Something must fix a 2.4 g display module to the floor of its plastic tray, filling the 0.3 mm between them, without screws or clips. From the centre of the lit square, the module reaches x = ±13.08 and y = -13.08 to 16.14, the tray's pocket is 0.11 mm larger at the front and sides with a 0.15 mm radius at its floor, and the floor has an opening 14 mm wide from y = 3.5 to the rear, with 1.5 mm corners, through which a ribbon latch is worked. A gasket presses the module's face along its border, from 12 mm outward; a fall on the product's side may load the joint with 12 N (500 g), the rooms are dry, and workers place 20,000 a year by hand.

With only 0.3 mm of height and no room for clips, double-sided foam is the simple answer. It is flat, so a steel-rule die cuts it in one stroke.

The outline is 25.6 x 28.6 mm, about 0.3 mm inside the module all round. That keeps it clear of the radius at the pocket's floor, yet still backs the glass under the border that the gasket presses, except at the rear, where the module has to span the opening. If it stopped short of that border, the gasket would bend the glass over an edge.

A notch follows the tray's opening and stays 0.3 mm back from it, so no adhesive hangs where a finger works the latch. The two arms left beside it are 5.5 mm wide, and their ends are rounded to 1 mm. About 545 mm² of adhesive remains: 12 N in a fall is 0.02 MPa.

The model, in OpenSCAD:

```openscad
// Screen tape.

$fn = 96;

SCREEN_W = 26.16;
SCREEN_D = 29.22;
SCREEN_REAR_Y = SCREEN_D - SCREEN_W / 2;
TAPE_T = 0.3;
// it backs the screen out to the border that the gasket presses
TAPE_W = 25.6;
TAPE_D = 28.6;
TAPE_R = 1;
TAPE_Y = SCREEN_REAR_Y - SCREEN_D / 2;
TAPE_MARGIN = 0.3; // it stays back from the tray's hatch
// open to the rear, so that a finger reaches the ribbon socket's latch
HATCH_W = 14;
HATCH_Y = 3.5;
HATCH_R = 1.5;

// The opening over the ribbon socket, grown by margin.
module hatch(margin = 0) {
    translate([-HATCH_W / 2 - margin, HATCH_Y - margin])
        offset(r = HATCH_R)
            offset(delta = -HATCH_R)
                square([HATCH_W + 2 * margin, SCREEN_D]);
}

module tape() {
    linear_extrude(height = TAPE_T)
        offset(r = TAPE_R)
            offset(delta = -TAPE_R)
                difference() {
                    translate([0, TAPE_Y])
                        square([TAPE_W, TAPE_D], center = true);
                    hatch(TAPE_MARGIN);
                }
}

tape();
```
